Job: the top rung of the swinging side of a children's folding climbing frame. It is also what the two locking knobs pull against, one at each end.

The rung spans two side rails whose inner faces are 524 mm apart. Each has a socket 7 mm deep, so the floors are 538 mm apart. The socket is 28 mm round for the first 1.5 mm, then narrows to 22 mm between two parallel flats.

Through the centre of each floor comes a knob's M6 stud. Its thread starts 18.5 mm beyond the floor and ends at 36.5 mm; before that the shank is plain. Each knob pulls with about 860 N and is undone and tightened at every use. Its stud is also the stop when the frame is open: on a slippery floor, with an adult on this rung, it is pressed sideways with about 1,140 N just outside the rail.

An adult may put 1,000 N on the middle. The rung must not turn underfoot, knobs tight or slack, and toddlers must be able to grip it: 32 mm across at most. Indoors, painted surroundings, 20,000 a year.

Beech dowel, 27.7 mm across, gives a toddler's grip and enough strength: 1,000 N at mid-span is 131 N m, or 63 MPa, against about 110 for clear beech. It leaves 0.3 mm in the socket, part of which the paint fills.

I saw it to 538 mm, so that the knobs draw the rails' socket floors onto its ends. Two flats, 21.7 mm apart and 6 mm long, are milled on each end. They hold the rung within about 2 degrees, and being longer than the socket's 5.5 mm key they let the end seat first.

Wood would not survive repeated screwing, so each end takes a metal insert, M6 inside, 10 mm outside and 25 mm long. A 10.5 mm bore sinks it 17 mm, just short of where the stud's thread begins. That keeps the thread well away from the rail, where the sideways push bends the stud most. The 8.5 mm hole behind runs to 45 mm, clear of the stud's tip at 36.5 mm. About 8.8 mm of wood surrounds the insert. It sits in end grain, so its pull-out needs a test.

The part in OpenSCAD (millimetres):

```openscad
// Lock rung.

$fn = 96;

CLEAR_WIDTH = 525;  // between the rails of the frame's other, fixed side; 524 between this rung's
SOCKET_D = 28;
SOCKET_DEPTH = 6.5;  // on the fixed side; 7 in this rung's rails, so the floors are 538 apart on both
KEY_W = 22;  // two flats at the bottom of the lock rung's sockets keep it from turning
KEY_L = 5.5;
RUNG_PLAY = 0.3;  // paint and varnish fill half of it
RUNG_D = SOCKET_D - RUNG_PLAY;
RUNG_LENGTH = CLEAR_WIDTH + 2 * SOCKET_DEPTH;
FLATS_W = KEY_W - RUNG_PLAY;  // on the lock rung's ends
FLATS_L = KEY_L + 0.5;
INSERT_HOLE = 8.5;
INSERT_HOLE_DEPTH = 45;
INSERT_BORE = 10.5;
INSERT_SUNK = 17;  // sunk, so that the stud's thread lies far behind its greatest bending
SIDES = [-1, 1];
eps = 0.01;

module insert_hole() {
    translate([0, 0, RUNG_LENGTH / 2 - INSERT_HOLE_DEPTH])
        cylinder(d = INSERT_HOLE, h = INSERT_HOLE_DEPTH + eps);
    translate([0, 0, RUNG_LENGTH / 2 - INSERT_SUNK])
        cylinder(d = INSERT_BORE, h = INSERT_SUNK + eps);
}

module rung() {
    difference() {
        cylinder(d = RUNG_D, h = RUNG_LENGTH, center = true);
        insert_hole();
        mirror([0, 0, 1]) insert_hole();
    }
}

module flats() {
    for (i = SIDES, j = SIDES)
        translate([0, i * (FLATS_W + RUNG_D) / 2, j * (RUNG_LENGTH - FLATS_L + eps) / 2])
            cube([RUNG_D, RUNG_D, FLATS_L + eps], center = true);
}

difference() {
    rung();
    flats();
}
```
